A clear guard pane, 4 mm thick, stands edge to edge with a slotted mast, its outer face in the same plane as the mast's side, and its free corner must be tied to the mast so that a 50 N push can't bend it into a moving cable chain 4 mm behind it. Measured from the mast's edge, the pane has a 5 mm hole 26 mm out and the mast has a slot for M4 nuts 20 mm in, at the same height. Two 7 mm cables run up the mast 5.5 mm in front of its face, 6 to 13 mm and 27 to 34 mm in from the edge; 60 pieces a year, used indoors.

Both faces lie in one plane, so a flat strip across the gap does the job. I cut it by laser from 2 mm aluminium 5052-H32, tumbled and anodised.

The holes are 46 mm apart. The strip runs 10 mm past each, which makes it 66 × 20 mm with 4 mm corners. Both holes are 4.5 mm for M4 screws.

A push toward the chain bends the strip over the mast's rounded edge, about 29 mm from the pane's bolt. The stress is 50 × 29/(20 × 2²/6) = 109 MPa, under the yield of about 190 MPa. With the mast's screw 17 mm behind that edge, the strip gives 50 × 29² × 46/(3 × 70,000 × 13.3) = 0.7 mm, under a fifth of the gap to the chain.

At 2 mm it also passes under the cables with 3.5 mm to spare, and the mast screw's head sits between them.

The part in CadQuery (millimetres):

```python
"""Pane tab. The part's origin is the mast screw's hole, on the face that lies against the mast; the mast's edge is at y = -20, the pane's bolt at y = -46."""

import cadquery as cq

CLEAR = {3: 3.4, 4: 4.5, 5: 5.5, 6: 6.6, 8: 9}
CELL = 40
BASE_Y = 170
MAST_Y = BASE_Y
NEAR_SLOT = MAST_Y - CELL / 2
TAB_T, TAB_BOLT, TAB_SCREW = 2, 104, NEAR_SLOT

bolt_y = TAB_BOLT - TAB_SCREW

holes = (
    cq.Workplane("YZ")
    .pushPoints([(0, 0), (bolt_y, 0)])
    .circle(CLEAR[4] / 2)
    .extrude(TAB_T)
)

tab = (
    cq.Workplane("YZ")
    .center(bolt_y / 2, 0)
    .rect(TAB_SCREW - TAB_BOLT + 20, 20)
    .extrude(TAB_T)
    .edges("|X")
    .fillet(4)
    .cut(holes)
)

result = tab
```
